A mower's vertical crankshaft turns at 3000 rpm and carries two swinging blades on a bar, which is the piece to design. Above it is a boss with a 38 mm spigot, 7 mm long, and two M8 threads, each 34 mm from the axis. From below, a 48 mm washer under the shaft's centre bolt must clamp the bar to the boss. Each blade hangs under the bar on an M10 pivot bolt, 145 mm from the axis and square to the line of the M8 threads. At speed each end is pulled outward by about 4.2 kN. Of this, 3.3 kN comes from the blade and acts 11 mm below the bar's underside. The engine's peak is 14 N·m. Stones strike the blades, and balance matters. One goes on each of 500 mowers a year.

The pull itself is mild; the blade's drop below the bar is what loads it. With 7.94 mm plate, 3.3 kN acts 15 mm below mid-thickness and bends the end with 50 N·m. Across the pivot hole, where 30 mm of width is left, that gives about 160 MPa, plus 18 MPa of tension. S355 yields at about twice that, which leaves a margin for stone strikes.

The plate is also 0.9 mm thicker than the spigot is long, so the washer clamps the bar and not the spigot's end.

The outline is laser cut. It runs from a 46 mm radius round the drive holes to 20 mm at the tips. The centre hole is 38.3 mm. Two 9 mm holes take the M8 bolts, which carry 206 N each at peak torque. These and the 10.5 mm pivot holes are drilled in one jig, so that both blades swing at the same radius.

The part in build123d (millimetres):

```python
"""Blade carrier. Lies along y. Two bolts drive it, and the centre bolt's washer holds it on even if they shear."""

import math
from build123d import *

PLATE = 7.94
CLEAR = {3: 3.4, 4: 4.5, 5: 5.5, 6: 6.6, 8: 9, 10: 11}  # clearance holes
SWING_R = 145
CARRIER_R = (46, 20)
BUSH_BORE = 10.5
BOSS_SPIGOT = 38
BLADE_BOLT_X = 34
X = Vector(1, 0, 0)
CUT = Mode.SUBTRACT


def band(wheels, grow=0):
    """The line that a taut band takes round wheels (x, y, radius), listed anticlockwise."""
    pairs = list(zip(wheels, wheels[1:] + wheels[:1]))
    leaves = [math.degrees(math.atan2(b[1] - a[1], b[0] - a[0]) - math.acos((a[2] - b[2]) / math.dist(a[:2], b[:2]))) for a, b in pairs]
    with BuildLine() as line:
        for (a, b), comes, goes in zip(pairs, leaves[-1:] + leaves, leaves):
            arc = ThreePointArc(*[Vector(a[:2]) + X.rotate(Axis.Z, comes + k * ((goes - comes) % 360) / 2) * (a[2] + grow) for k in range(3)])
            Line(arc @ 1, Vector(b[:2]) + X.rotate(Axis.Z, goes) * (b[2] + grow))
    return line.wire()


def outline(*wheels):
    """The outline of a plate round its bosses (x, y, radius)."""
    return Face(band(list(wheels)))


middle, end = CARRIER_R
with BuildPart() as carrier:
    with BuildSketch():
        add(outline((0, -SWING_R, end), (0.01, 0, middle), (0, SWING_R, end), (-0.01, 0, middle)))
        Circle(BOSS_SPIGOT / 2 + 0.15, mode=CUT)
        with GridLocations(2 * BLADE_BOLT_X, 0, 2, 1):
            Circle(CLEAR[8] / 2, mode=CUT)
        with GridLocations(0, 2 * SWING_R, 1, 2):
            Circle(BUSH_BORE / 2, mode=CUT)
    extrude(amount=PLATE)

result = carrier.part
```
